The cab door of a flight simulator closes by itself on spring hinges and is pulled open many times a day, sometimes by a gloved hand. It needs a grip on each face, 24 a year. The faces are flat painted steel sheet, 1.5 mm thick. The grip belongs 90 mm from the door's free edge, upright, starting about 960 mm above the floor. Allow for a hard tug of 300 N at its middle. Nothing may work loose as the cab shakes, and nobody should catch a sleeve or a knuckle on it.

A plain bow of round bar does this with no loose parts. I bend it from 14 mm S235 rod and weld its two ends to a 4 mm plate of the same steel, and the plate to the door's skin, before painting, so there are no screws to shake loose.

The legs stand 200 mm apart and the bar's centre lies 60 mm off the plate, which is 64 mm off the door. That leaves 53 mm behind the grip and 186 mm between the legs, enough for a gloved hand.

Both corners are bent to a 25 mm radius, which leaves no sharp end for a sleeve and still gives 150 mm of straight grip.

Taken as a bar held at both ends, a tug of 300 N gives 300 × 200 / 8 = 7,500 N mm, about 28 MPa in 14 mm rod. The hand, not strength, sets the diameter.

The door's skin is the weak spot. Welded straight to it, each leg would pull with 150 N on 1.5 mm sheet that has nothing behind it: about 130 MPa round the weld, with the sheet taken as held 90 mm away. If 100 N of pull goes sideways as well, it tips each leg with 100 × 60 / 2 = 3,000 N mm and adds 6 × 3,000 / (2π × 7 × 1.5²), about 180 MPa. Such sheet can yield at 140 MPa, so a hard tug could dent the skin and in time crack it at the welds. That is why both legs stand on a plate 100 wide, 300 high and 4 mm thick, centred under them and welded to the skin all round, with its corners and edges rounded. It brings the 310 MPa at the legs down to about 44 MPa. The skin now bends round the plate instead. With one long side taken to carry it all, over the 40 mm to the door's free edge, it sees 6 × (300 × 40 / 2 + 100 × 64) / (300 × 1.5²), about 110 MPa, which is under its yield.

The model, in build123d:

```python
"""Door handle on its plate. The origin lies under the middle of the lower leg, on the door's face; x points out of the door and y up."""

from build123d import *

X = Vector(1, 0, 0)


def profile(section, plane=Plane.YZ):
    """The sketch of a stock section."""
    with BuildSketch(plane) as sketch:
        w, h, wall = (section.get(size) for size in ("w", "h", "wall"))
        if section["type"] == "box":
            RectangleRounded(w, h, section["r"])
            RectangleRounded(w - 2 * wall, h - 2 * wall, section["r"] - wall, mode=Mode.SUBTRACT)
        elif section["type"] == "angle":
            Polygon((0, 0), (w, 0), (w, wall), (wall, wall), (wall, h), (0, h), align=None)
        elif section["type"] == "rect":
            Rectangle(w, h)
        else:
            Circle(section["d"] / 2)
            if wall:
                Circle(section["d"] / 2 - wall, mode=Mode.SUBTRACT)
    return sketch.sketch


PLATE_W, PLATE_H, PLATE_T, PLATE_CORNER, PLATE_EDGE = 100, 300, 4, 10, 1.5  # spreads the legs' pull over the door's thin skin
HANDLE, HANDLE_PATH = {"type": "round", "d": 14}, [(PLATE_T, 0, 0), (PLATE_T + 60, 0, 0), (PLATE_T + 60, 200, 0), (PLATE_T, 200, 0)]
section = HANDLE
path = HANDLE_PATH
radius = 25

with BuildPart() as tube:
    with BuildSketch(Plane.YZ):
        with Locations((HANDLE_PATH[2][1] / 2, 0)):
            RectangleRounded(PLATE_H, PLATE_W, PLATE_CORNER)
    extrude(amount=PLATE_T, dir=X)
    fillet(tube.faces().sort_by(Axis.X)[-1].edges(), PLATE_EDGE)
    with BuildLine() as line:
        FilletPolyline(*path, radius=radius)
    sweep(profile(section, Plane(path[0], z_dir=X)), line.line)

result = tube.part
```
